This is the moving part of a rotary table's brake: springs pull it down onto the discs, air lifts it. Heights are from the top of the fixed piston it fits over.

- Piston: 158 mm outside, 8.4 high, with a 62 mm bore running 46 deep. Air at 4.1 bar enters through its top.
- Discs: press on a ring 166 x 190 mm, at -10.6; 1 mm lower when worn. Inside 166, the top disc's straps stay up to 2.2 mm above that ring.
- Travel: 1.4 mm up from the discs.
- A lip seal for a 170 mm shaft rubs from -3 to +5. Its underside lies at -6, and the turning ring just below it is 194 mm inside.
- A spring carrier bolts on at -21: nose 35.84 mm across, 2 high; five M5 on a 46 mm circle, turned 32.5 degrees; pull 4.8 kN on the discs, 6.8 under air, of which the springs take 5.4 at full lift.
- A 31.7 mm cable hole must stay open.
- The dial plate lies at +9.5. Hosed with water.
- 200 a year.

Air must act between this part and a fixed piston, so it becomes a cup with a central stem: the skirt seals outside the piston and the stem inside its bore. The air acts on 166 cm², giving 6.8 kN at 4.1 bar. The springs hold against it with 4.8 kN on the discs and 5.4 at full lift, which leaves 1.4.

Skirt and stem stand 0.2 mm off the piston all round. Two guide rings in the stem carry the sliding, so steel never rubs on steel. Each wall has one O-ring groove.

The crown is 6 mm thick. Treated as plain cantilevers from the stem, it bears at most 240 MPa under the springs. Its underside starts 1 mm above the piston, which leaves that much for wear.

The rim presses only between 166 and 190 mm. Further in it is recessed 2.4 mm, so it clears the straps by 0.2 mm even when worn.

It is turned from C45, which can be induction hardened where the lip seal rubs. That 170 mm track is then ground.

Bare C45 rusts when hosed, and a pitted track wears the lip; blackening would not stop that. So the part is chemically nickel plated all over, 0.02 mm thick. The model's sizes are those after plating: the track is ground to 169.96 mm before it. The floors of the two guide ring grooves are first turned to 58.88 mm, 0.04 under their final size, or the plating would push the rings out and halve their 0.08 mm of play in the piston's bore. The ring that presses on the discs is turned to its height after plating, so that the linings grip bare steel; it lies behind the lip seal, out of the water.

The part in CadQuery (millimetres):

```python
"""Brake cover. The moving cylinder, hardened and ground where the lip seal runs: the springs draw its rim onto the discs, and air under its crown lifts it. Its origin is the middle of its top, which lies 7 above the fixed piston's top when new linings are pressed. Heights named _Z are from the table's base, 64 below the piston's top. Sizes are those after nickel plating, 0.02 thick."""

import cadquery as cq

THROUGH_D = 31.7
RUN = 0.08  # off the shaft where it slides
EDGE = 0.5  # lead-ins and broken edges
FINE_EDGE = 0.3  # broken edges at holes and beside a narrow land
PAD_Z = 13
BEARING_W = 28
BEARING_Z = PAD_Z + BEARING_W
PILOT_D = 200
INNER_SEAL = (170, PILOT_D, 12, 12)
COVER_D, COVER_Z = INNER_SEAL[0], 71
COVER_PCD, COVER_SCREWS, COVER_TURN, COVER_SINK = 46, 5, 32.5, (10, 5.4)
COVER_T, COVER_RIM_T, CYLINDER_D, STEM_D, STEM_Z, STEM_PILOT = 6, 2.5, 158, 62, 43, (36, 2)
COVER_RELIEF = 2.4  # inside the linings, the rim is recessed so deep over the top stator's straps
DISCS, DISC_T, LINING_ID, LINING_OD, BACKING_T = 4, 0.5, 166, 190, 4
LINING_T = 0.55  # a facing ground to 0.5 within 0.02, on 0.05 of bonding film
FACE_GAP = 0.15  # air at each lining when the brake is free; facing, film, discs, spacers and seats stray by 0.1 together
DISC_PITCH = round(2 * (DISC_T + LINING_T + FACE_GAP), 2)
PACK_Z = BEARING_Z + BACKING_T
PACK_TOP_Z = PACK_Z + DISCS * DISC_PITCH
TAKE_UP = round(2 * DISCS * FACE_GAP, 2)
APPLIED_Z = PACK_TOP_Z - TAKE_UP  # the cover's rim, when it has closed every gap; the cover's and springs' sizes hold there
HUB_CLEAR, GUIDE_RING, GUIDE_RING_Z = 0.4, (1.5, 4), (47.5, 59.5)  # the cover slides on two PTFE rings, and touches no steel
SKIRT_GROOVE_Z = 59.5
STEM_GROOVE_Z = 53.5
BORE_GROOVE = (4, 2.5)
COVER_GROOVES = [(CYLINDER_D, CYLINDER_D + 2 * BORE_GROOVE[1], SKIRT_GROOVE_Z, BORE_GROOVE[0]), (STEM_D, STEM_D - 2 * BORE_GROOVE[1], STEM_GROOVE_Z, BORE_GROOVE[0]),
                 *[(STEM_D, STEM_D - RUN - 2 * GUIDE_RING[0], z, GUIDE_RING[1] + 2 * RUN) for z in GUIDE_RING_Z]]
CLEAR = {5: 5.5, 6: 6.6, 8: 9}


def chamfered(corners):
    """The (radius, height) points of an outline, its chamfers cut."""
    plain, points = [cq.Vector(c[0] / 2, c[1]) for c in corners], []
    for k, corner in enumerate(corners):
        sides = (plain[k - 1], plain[(k + 1) % len(plain)])
        points += [plain[k] + (p - plain[k]).normalized() * corner[2] for p in sides] if len(corner) > 2 else [plain[k]]
    return [(p.x, p.y) for p in points]


rim, stem, bore, stem_d = APPLIED_Z - COVER_Z, STEM_Z - COVER_Z, CYLINDER_D + HUB_CLEAR, STEM_D - HUB_CLEAR
outline = [(THROUGH_D, 0, EDGE), (COVER_D, 0, 2 * EDGE), (COVER_D, rim + COVER_RIM_T), (LINING_OD, rim + COVER_RIM_T, FINE_EDGE), (LINING_OD, rim, FINE_EDGE),
           (LINING_ID, rim), (LINING_ID, rim + COVER_RELIEF), (bore, rim + COVER_RELIEF, EDGE), (bore, -COVER_T), (stem_d, -COVER_T), (stem_d, stem, EDGE),
           (STEM_PILOT[0], stem), (STEM_PILOT[0], stem + STEM_PILOT[1] + EDGE), (THROUGH_D, stem + STEM_PILOT[1] + EDGE)]
cover = cq.Workplane("XZ").polyline(chamfered(outline)).close().revolve(360, (0, 0, 0), (0, 1, 0))

for mouth, floor, z, width in COVER_GROOVES:
    groove = (
        cq.Workplane("XZ")
        .moveTo((mouth + floor) / 4, z - COVER_Z)
        .rect(abs(mouth - floor) / 2, width)
        .revolve(360, (0, 0, 0), (0, 1, 0))
    )
    cover = cover.cut(groove)

cover = (
    cover.copyWorkplane(cq.Workplane("XY"))
    .polarArray(COVER_PCD / 2, COVER_TURN, 360, COVER_SCREWS)
    .cboreHole(CLEAR[5], *COVER_SINK)
)
# the screws' sinks are the smallest circles in the top
cover = cover.faces(">Z").edges(cq.selectors.RadiusNthSelector(0)).chamfer(FINE_EDGE)

result = cover
```
